Frame of a sealed steering servo for model cars; 3,000 a year, wet and muddy. Datum: body centre at the mounting face, x toward the output, z up, mm.

- Car: grommets in 5.5 holes, 75 × 18.
- Neighbouring cases: outline 62.6 × 30, seams at z 10.6 and −0.6. The upper one's lip and the lower one's recess are eight-sided, 59.6 × 26.4, corners cut 7.4, 1.2 deep. M2.5 screws from both sides at ±28, ±11.7.
- Gear pins, 3 m6: x 2.3, gear resting at −0.7; x −10.9, gear resting at 5.75, its skirt bored 9.8.
- Wheel at x 2.3: Ø21.06, z −0.4 to 1.1.
- Motor at x −10, potentiometer at 17.9: faces at −5.7, Ø6 bosses, M2 screws at y ±8.5. Motor pinion: Ø4.74, to z 1.3.
- Output bearing: bore 8, x 17.9, z 1.4 to 5.4.
- Output lug: 5 wide, radius 8.3 to 9.8, z −2.6 to 1.4. Stop it at ±90° against 4.66 N m.

Pins, bearing and stop need stiff, exact seats, so I mill the frame from 6061-T6 bar. The ears are 2.8 mm thick, with 3.2 mm slots that let the grommets in from the ends.

The deck is only 1.1 mm thick, too thin to hold a pin. A keel under it, down to the motor's face, gives the centre pin a blind seat 4.4 mm deep. The other pin would land on the motor pinion, so a 9.2 mm tower bridges the pinion and holds the pin 3.3 mm deep. One side of the tower is hollowed to clear the wheel by 0.25 mm.

A 7.99 mm post carries the bearing's inner ring. Beside it, a 2.3 mm bar crosses the well, its face 2.5 mm from the output axis, where the lug's flank arrives at 90° each way. The lug presses with 4.66 / 0.00869 = 536 N on 1.57 × 3.7 mm, or 92 MPa.

The spigot below seats in the lower case's recess, so the seam's gap doesn't depend on screw torque.

The part in CadQuery (millimetres):

```python
"""Gear case."""

import math
import cadquery as cq

CASE_L, CASE_W, CASE_R = 62.6, 30, 3
SCREW_X, SCREW_Y = 28, 11.7
CASE_THREAD = 2.5
SEAM = 0.6  # a gasket, squeezed
ROOM_L, ROOM_W, ROOM_CORNER, ROOM_R = 59.6, 26.4, 7.4, 3.5  # the eight-sided room that spigots and lips follow
SPIGOT_H, SPIGOT_PLAY = 1.2, 0.03
LEAD_IN = 0.3
WALL = 1.5
GEAR_CASE_H = 10.6
EAR_SPAN, EAR_T, EAR_R = 83.6, 2.8, 2.5
EAR_PITCH_X, EAR_PITCH_Y, EAR_HOLE, EAR_SLOT = 75, 18, 5.5, 3.2
EAR_CHAMFER, EAR_ROOT_R = 0.25, 0.5
EAR_PLAIN = 1  # the chamfer stops this far short of the wall
DECK_TOP, DECK_UNDER = -0.7, -SEAM - SPIGOT_H
LEDGE_TOP, LEDGE_W, FLOOR_R = 1.1, 1.9, 1.6  # the ledge round the well's floor
KEEL_UNDER, KEEL_W, KEEL_INSET, KEEL_R = -5.7, 7, 1.1, 3.2  # under the deck it seats centre pin, motor and potentiometer
KEEL_ARM_SPAN, KEEL_ARM_W = 22, 8
TOWER_D, TOWER_TOP, TOWER_ROOF = 9.2, 5.75, 1.6
BEARING_STEP, POST_TOP = 1.4, 5.3
STOP_BAR_T, LUG_FLOOR = 2.3, -2.9
# gears: module, teeth, shift
MOTOR_PINION, FIRST_WHEEL = (0.3, 13, 0.4), (0.3, 69, -0.4)
SECOND_PINION, THIRD_WHEEL = (0.6, 11, 0.35), (0.6, 33, -0.35)
THIRD_PINION, OUTPUT_WHEEL = (0.8, 11, 0.35), (0.8, 28, -0.35)
TIP_CLEAR = 0.25  # between a wheel and the case
EDGE = 0.15
PIN_HOLE, CENTRE_SEAT, TOWER_SEAT = 2.98, 4.4, 3.3  # each pin is pressed to the floor of a blind seat
OUTPUT_X = 17.9
BEARING_BORE = 8
JOURNAL_D = BEARING_BORE - 0.01  # the inner rings slide on, so that cover and output lift off
INNER_SHOULDER = 9.6
LUG_W = 5
MOTOR_BOSS_D = 6
DECK_THREAD = 2
DECK_HOLE = 2.2
DECK_SCREW_Y = 8.5
POT_BUSH_D = 6
POT_BUSH_H = 2
POT_SHAFT_HOLE = 3.3


def tip_d(gear):
    module, teeth, shift = gear
    return module * (teeth + 2 + 2 * shift)


def centres(pinion, wheel):
    return pinion[0] * (pinion[1] + wheel[1]) / 2


CENTRE_X = OUTPUT_X - centres(THIRD_PINION, OUTPUT_WHEEL)
TOWER_X = CENTRE_X - centres(SECOND_PINION, THIRD_WHEEL)
MOTOR_X = CENTRE_X - centres(MOTOR_PINION, FIRST_WHEEL)
STOP_X = OUTPUT_X - LUG_W / 2
CORNERS = [(sx * SCREW_X, sy * SCREW_Y) for sx in (-1, 1) for sy in (-1, 1)]
EAR_HOLES = [(sx * EAR_PITCH_X / 2, sy * EAR_PITCH_Y / 2) for sx in (-1, 1) for sy in (-1, 1)]
MOTOR_SCREWS = [(MOTOR_X, side * DECK_SCREW_Y) for side in (-1, 1)]
POT_SCREWS = [(OUTPUT_X, side * DECK_SCREW_Y) for side in (-1, 1)]
PIN_SEATS = [(CENTRE_X, DECK_TOP, CENTRE_SEAT), (TOWER_X, TOWER_TOP, TOWER_SEAT)]  # place, mouth, depth


def level(z, x=0):
    return cq.Workplane("XY", origin=(x, 0, z))


def case_outline():
    return cq.Sketch().rect(CASE_L, CASE_W).vertices().fillet(CASE_R).reset()


def room(inset=0):
    """The room inside the case, its corners cut off for the screws."""
    return (
        cq.Sketch()
        .rect(ROOM_L - 2 * inset, ROOM_W - 2 * inset)
        .vertices()
        .chamfer(ROOM_CORNER - inset * (2 - math.sqrt(2)))
        .reset()
        .vertices()
        .fillet(ROOM_R - inset)
        .reset()
    )


def ear_outline():
    return cq.Sketch().rect(EAR_SPAN, CASE_W).vertices().fillet(EAR_R).reset()


def slotted_ears():
    return (
        ear_outline()
        .push(EAR_HOLES)
        .circle(EAR_HOLE / 2, mode="s")
        .reset()
        .push([(math.copysign(EAR_SPAN / 2, x), y) for x, y in EAR_HOLES])
        .rect(EAR_SPAN - EAR_PITCH_X, EAR_SLOT, mode="s")
        .reset()
        .clean()
    )


def beyond(x):
    """A block that covers all of the case from x on."""
    return level(0, x).box(CASE_L, CASE_W, 2 * GEAR_CASE_H, centered=(False, True, True))


def tower():
    """The tower, hollowed on one side to clear the first wheel."""
    height = TOWER_TOP - DECK_TOP
    wheel = level(DECK_TOP, CENTRE_X).circle(tip_d(FIRST_WHEEL) / 2 + TIP_CLEAR).extrude(height)
    return level(DECK_TOP, TOWER_X).circle(TOWER_D / 2).extrude(height).cut(wheel)


def well(floor):
    """The gear well from the ledge down to a floor."""
    return level(LEDGE_TOP).placeSketch(room(LEDGE_W)).extrude(floor - LEDGE_TOP)


def keel():
    """A pad under the stop lug's floor, a spine under the centre pin, and two arms for the motor's screws."""
    pad_x = STOP_X - WALL
    spine = level(KEEL_UNDER, MOTOR_X).box(OUTPUT_X - MOTOR_X, KEEL_W, -KEEL_UNDER, centered=(False, True, False))
    arms = level(0, MOTOR_X).slot2D(KEEL_ARM_SPAN, KEEL_ARM_W, 90).extrude(KEEL_UNDER)
    return (
        level(0)
        .placeSketch(room(KEEL_INSET))
        .extrude(KEEL_UNDER)
        .intersect(beyond(pad_x))
        .union(spine)
        .union(arms)
        .edges("|Z")
        .filter(lambda e: abs(abs(e.Center().y) - KEEL_W / 2) < 1e-4)
        .fillet(KEEL_R)
    )


ears = level(0).placeSketch(slotted_ears()).extrude(EAR_T).faces(">Z").edges().chamfer(EAR_CHAMFER)

# the walls, blended into the ears
walls = (
    level(0)
    .box(CASE_L + 2 * EAR_PLAIN, CASE_W + 2 * EAR_PLAIN, EAR_T, centered=(True, True, False))
    .union(level(0).placeSketch(case_outline()).extrude(GEAR_CASE_H))
    .edges(
        cq.selectors.BoxSelector(
            (-CASE_L / 2 - EDGE, -CASE_W / 2 - EDGE, EAR_T - EDGE),
            (CASE_L / 2 + EDGE, CASE_W / 2 + EDGE, EAR_T + EDGE),
        )
    )
    .fillet(EAR_ROOT_R)
    .intersect(level(0).placeSketch(ear_outline()).extrude(GEAR_CASE_H))
)

# the deck's spigot enters the finned case and seats there
spigot = level(0).placeSketch(room(SPIGOT_PLAY)).extrude(DECK_UNDER).faces("<Z").edges().chamfer(LEAD_IN)
case = ears.union(walls).union(spigot).union(keel())

# gear well, with a bar across it that stops the output both ways
gear_well = well(DECK_TOP).cut(beyond(STOP_X - STOP_BAR_T)).edges("|Z and >X").fillet(FLOOR_R)
lug_well = (
    well(LUG_FLOOR)
    .intersect(beyond(STOP_X))
    .cut(level(LUG_FLOOR, OUTPUT_X).circle(INNER_SHOULDER / 2).extrude(LEDGE_TOP - LUG_FLOOR))
    .edges("|Z and <X")
    .fillet(FLOOR_R)
)
case = case.cut(level(LEDGE_TOP).placeSketch(room()).extrude(GEAR_CASE_H)).cut(gear_well).cut(lug_well)

# tower over the motor pinion
case = case.union(tower()).cut(
    level(KEEL_UNDER, MOTOR_X).circle(MOTOR_BOSS_D / 2).extrude(TOWER_ROOF - KEEL_UNDER)
)

# post for the lower bearing, with the potentiometer's seat below it
post = (
    level(LEDGE_TOP, OUTPUT_X)
    .circle(INNER_SHOULDER / 2)
    .extrude(BEARING_STEP - LEDGE_TOP)
    .union(level(LEDGE_TOP, OUTPUT_X).circle(JOURNAL_D / 2).extrude(POST_TOP - LEDGE_TOP))
    .faces(">Z")
    .edges()
    .chamfer(LEAD_IN)
)
case = case.union(post).cut(level(KEEL_UNDER, OUTPUT_X).circle(POT_BUSH_D / 2).extrude(POT_BUSH_H + LEAD_IN))

# blind seats of the gear pins
for x, mouth, depth in PIN_SEATS:
    case = (
        case.copyWorkplane(level(mouth))
        .pushPoints([(x, 0)])
        .cskHole(PIN_HOLE, PIN_HOLE + 2 * LEAD_IN, 90, depth)
    )

for places, d in (
    (CORNERS, CASE_THREAD),
    (MOTOR_SCREWS, DECK_HOLE),
    (POT_SCREWS, DECK_THREAD),
    ([(OUTPUT_X, 0)], POT_SHAFT_HOLE),
):
    case = case.copyWorkplane(level(GEAR_CASE_H)).pushPoints(places).hole(d)

case = (
    case.faces("<Z")
    .edges("%CIRCLE")
    .filter(lambda e: any(abs(2 * e.radius() - d) < 1e-4 for d in (MOTOR_BOSS_D, POT_BUSH_D)))
    .chamfer(LEAD_IN)
)

result = case
```
